- Turns a crawler's driven wheel from a bevel gear. Positions count from the wheel's mid-plane, gear side positive.
- Wheel disc: aluminium, 12 mm bore, 8 mm wide, fixed for good.
- Two printed side flanges, 10.3 mm bore, from 4 to 7.5 mm on each side.
- Two bearings 8 × 16 × 5 mm, from 8 to 13 mm on each side.
- Bevel gear: 8 mm H7 bore, from 15.8 to 25.2 mm, with two M3 set screws at 18.4 mm, 120° apart. It pushes toward the wheel with 60 N and must come off.
- Plain side: nothing may pass 14.5 mm.
- Torque 1.5 N m, peak 1.9; side force on the teeth 240 N at peak, at 23.8 mm.
- 50 a year, dry.

The diameters fall from the wheel outward, so everything slides on from the ends. The axle is turned from stainless bar.

A knurled collar of 12.05 mm presses into the disc and carries the torque. It stops 0.15 mm inside each face, so the side flanges can close on the disc. Seats of 10 mm centre those flanges and form shoulders for the bearings at 8 mm. The journals are 8.005 mm for a light press; beyond them the shaft drops to 7.97 mm, so the gear slides on.

A circlip groove behind the gear sets its position and takes its thrust, and a flat gives one set screw a positive hold; the other bears on the round shaft. Bending is worst under the bearing beside the gear, where 240 N × 13.3 mm gives 63 MPa; the groove sees about 53 MPa. The steel bears both easily.

The axle ends at 24.8 mm, inside the gear, and at 14.5 mm on the plain side.

The part in build123d (millimetres):

```python
"""Drive axle."""

from build123d import *

SEALED_W = 5  # bearing 688-2RS
BEARING_SEAT = 3.5  # how deep each bearing sits in its cheek, the plate that carries it; H7, as only the turning inner rings are pressed
JOURNAL_D = 8.005  # in the bearings, k5; their C3 clearance takes up the press
SLIP_D = 7.97  # where the gear slides on
CLIP = {6: (5.7, 0.8, 0.7), 8: (7.6, 0.9, 0.8)}  # DIN 471: groove across, groove wide, clip thick
CLIP_PLAY = 0.05
FLAT_AT = 3.2
LEAD_IN = 0.3
SCREW_D = 10
TUBE = 19
CHEEK_T = 5
TYRE_W = 8
SEAT_D = 10
COLLAR_D = 12.05
COLLAR_END = TYRE_W / 2 - 0.15
SEAT_END = TUBE / 2 + BEARING_SEAT - SEALED_W
AXLE_END = TUBE / 2 + CHEEK_T
MOTOR_SIDE = 32  # from the wheel's mid-plane to the motor's axis; the gear's lengths count back from there
BEVEL_FRONT = 6.8
AXLE_BEVEL_L = 16.2
AXLE_BEVEL_SCREW = 13.6
DRIVE_AXLE_END = MOTOR_SIDE - BEVEL_FRONT - 0.4
UP = (Align.CENTER, Align.CENTER, Align.MIN)


def section(*points):
    """Half section of a round piece, as (radius, z)."""
    with BuildSketch(Plane.XZ) as half:
        Polygon(*points, align=None)
    return half.sketch


def flat(z0, z1):
    with Locations((FLAT_AT + 2, 0, z0)):
        Box(4, SCREW_D, z1 - z0, align=UP, mode=Mode.SUBTRACT)


def groove(size, z0):
    d, width, _ = CLIP[size]
    revolve(section((d / 2, z0), (size, z0), (size, z0 + width), (d / 2, z0 + width)), Axis.Z, mode=Mode.SUBTRACT)


FLAT_L = 5


def axle_end(end):
    """From the collar outward: the flange's seat, shoulder, bearing journal, and a slip fit to the end."""
    c, r, j, s = COLLAR_D / 2, SEAT_D / 2, JOURNAL_D / 2, SLIP_D / 2
    return [(c, COLLAR_END - LEAD_IN), (c - LEAD_IN, COLLAR_END), (r, COLLAR_END), (r, SEAT_END - 0.2), (r - 0.2, SEAT_END), (j, SEAT_END), (j, SEAT_END + SEALED_W),
            (s, SEAT_END + SEALED_W + LEAD_IN), (s, end - LEAD_IN), (s - LEAD_IN, end), (0, end)]


def axle(end):
    with BuildPart() as shaft:
        revolve(section(*[(r, -z) for r, z in axle_end(AXLE_END)[::-1]], *axle_end(end)), Axis.Z)
    return shaft.part


AXLE_GROOVE = MOTOR_SIDE - AXLE_BEVEL_L - CLIP[8][1] + CLIP_PLAY
AXLE_FLAT = (AXLE_GROOVE + 0.3, MOTOR_SIDE - AXLE_BEVEL_SCREW + FLAT_L / 2)

with BuildPart() as shaft:
    add(axle(DRIVE_AXLE_END))
    groove(8, AXLE_GROOVE)  # its circlip places the bevel and takes its thrust
    flat(*AXLE_FLAT)

result = shaft.part
```
